- Brings 220 V AC, under 0.05 A, from the cable plug to the winding of a valve's solenoid. Each coil has two, so 400,000 a year.
- Datum: z = 0 is the top of the coil's plastic plinth, x = 0 the blade's centre line.
- Plug: industrial form C, for blades of 2.8 x 0.5 mm. It enters from above through slots of 3.2 x 1 mm. A spring contact presses on the flat side at z = 3.9 with 3 N.
- The earth blade reaches z = 8, meets a contact at the same height, and must touch first.
- Carrier: its top is at z = -1.5, with a slot of 2.72 x 0.42 mm down to z = -2.8.
- Winding end: a 0.5 mm bundle in the blade's plane, centred at x = -4.2, rising to z = -0.7. It is soldered on.
- Plastic is then moulded round everything below z = 0.

The winding's end stands in the same plane as the blade, so the whole conductor can be one flat blank with no bend. I stamp it from 0.5 mm C260 brass strip and tin it for soldering and for the contact.

A side arm 0.8 mm high runs 2.55 mm from the blade's edge to the wire. Its underside rests on the carrier's top, as the foot does on the slot's floor. The 1.3 mm foot is 0.08 mm larger than its slot each way, so it stays put until the plastic is moulded. That plastic then covers the arm by 0.7 mm and locks the blade against unplugging.

The tip is at z = 6.5, 2.6 mm past the contact and 1.5 mm below the earth blade, so earth makes first. Its corners are cut back 0.5 mm over 0.8 mm to find the slot.

Unsupported, the contact's push bends the blade at the plinth: 3 N x 3.9 mm / 0.117 mm³ = 100 MPa, which cold-rolled brass bears. Being flat, the same blank serves both sides.

CAD program (FreeCAD, mm):

```python
"""Supply blade. Heights count from the valve's axis: the plinth's top, z = 0 in the brief, is at z = 15 here."""

import FreeCAD as App
import Part
from FreeCAD import Vector

BODY_L = 42.5
END = BODY_L / 2
HOUSING_L = 18.5
PLATE_X = -END - HOUSING_L
PLATE_T = 2
COIL_X = PLATE_X - PLATE_T
COIL_L = 23
PLINTH_AT = 13.1
PLINTH_TOP = 15
BLADE_W = 2.8
BLADE_T = 0.5
BLADE_TOP = PLINTH_TOP + 6.5
BLADE_FOOT = 12.2
TANG_Z = 13.5
TANG_H = 0.8
TAIL_X = -5.8
TAIL_W = 0.5
COIL_MID, PLUG_X = COIL_X - COIL_L / 2, COIL_X - PLINTH_AT


def blade_outline():
    root, side = COIL_MID + TAIL_X + TAIL_W / 2 - PLUG_X, BLADE_W / 2
    return [(root, TANG_Z), (-side, TANG_Z), (-side, BLADE_FOOT), (side, BLADE_FOOT), (side, BLADE_TOP - 0.8), (side - 0.5, BLADE_TOP),
            (0.5 - side, BLADE_TOP), (-side, BLADE_TOP - 0.8), (-side, TANG_Z + TANG_H), (root, TANG_Z + TANG_H)]


points = [Vector(x, -BLADE_T / 2, z) for x, z in blade_outline()]
profile = Part.Face(Part.makePolygon(points + points[:1]))

result = profile.extrude(Vector(0, BLADE_T, 0))
Part.show(result)
```
